- The part keeps a small display pressed forward against its front seal, and off the circuit board behind it.
- Datum: centre of the picture, y sideways, z up. The display's back spans y = −15.75 to 17.95 and z = ±15.75. Its picture lies within 29 mm square about the datum.
- The gap between display and board is nominally 0.7 mm. The display may be 1.8 to 2.0 mm thick, and the front seal shares that difference.
- Solder joints of a socket rise from the board at y = −14.8, z = ±5.6.
- Only the rim of the display should carry load.
- Indoors, beside warm electronics; falls of 750 mm. 400 a year, no tools to be bought.

A soft sheet suits a gap that changes with the display. I take black closed-cell foam, 1 mm thick, which the nominal gap squeezes to 0.7 mm, or 30%. It stays under pressure with the thinnest display and does not go solid under the thickest. Adhesive on one face holds it to the display during assembly.

The outline is that of the display, 33.7 x 31.5 mm, with a 29 mm square opening, so only the rim bears. That leaves strips 1.25 mm wide on three sides and 3.45 mm on the fourth.

The solder joints would press into one of the narrow strips. I leave that strip out over 15 mm, which clears the joints' centres by 1.9 mm at each end. The frame becomes a C, still supported at all four corners. Laser cutting makes it straight from the drawing, without a die.

The part in build123d (millimetres):

```python
"""Display pad. It carries the panel by its rim, clear of the board.

It is drawn flat about the centre of the picture: X here is the brief's y, Y is the brief's z, and Z runs from the display to the board.
"""

from build123d import *

WINDOW, WINDOW_R = 29, 1
PANEL_W = 33.7
PANEL_H = 31.5
PANEL_Y = (PANEL_W - PANEL_H) / 2
GASKET_T = 1
RELIEF_H = 15  # the rear foam is open over the solder joints of the USB socket


def panel_frame():
    """The rim of the display, round its picture."""
    with BuildSketch() as frame:
        with Locations((PANEL_Y, 0)):
            RectangleRounded(PANEL_W, PANEL_H, 0.5)
        RectangleRounded(WINDOW, WINDOW, WINDOW_R, mode=Mode.SUBTRACT)
    return frame.sketch


with BuildPart() as pad:
    with BuildSketch():
        add(panel_frame())
        Rectangle(PANEL_W, RELIEF_H, align=(Align.MAX, Align.CENTER), mode=Mode.SUBTRACT)
    extrude(amount=GASKET_T)

result = pad.part
```
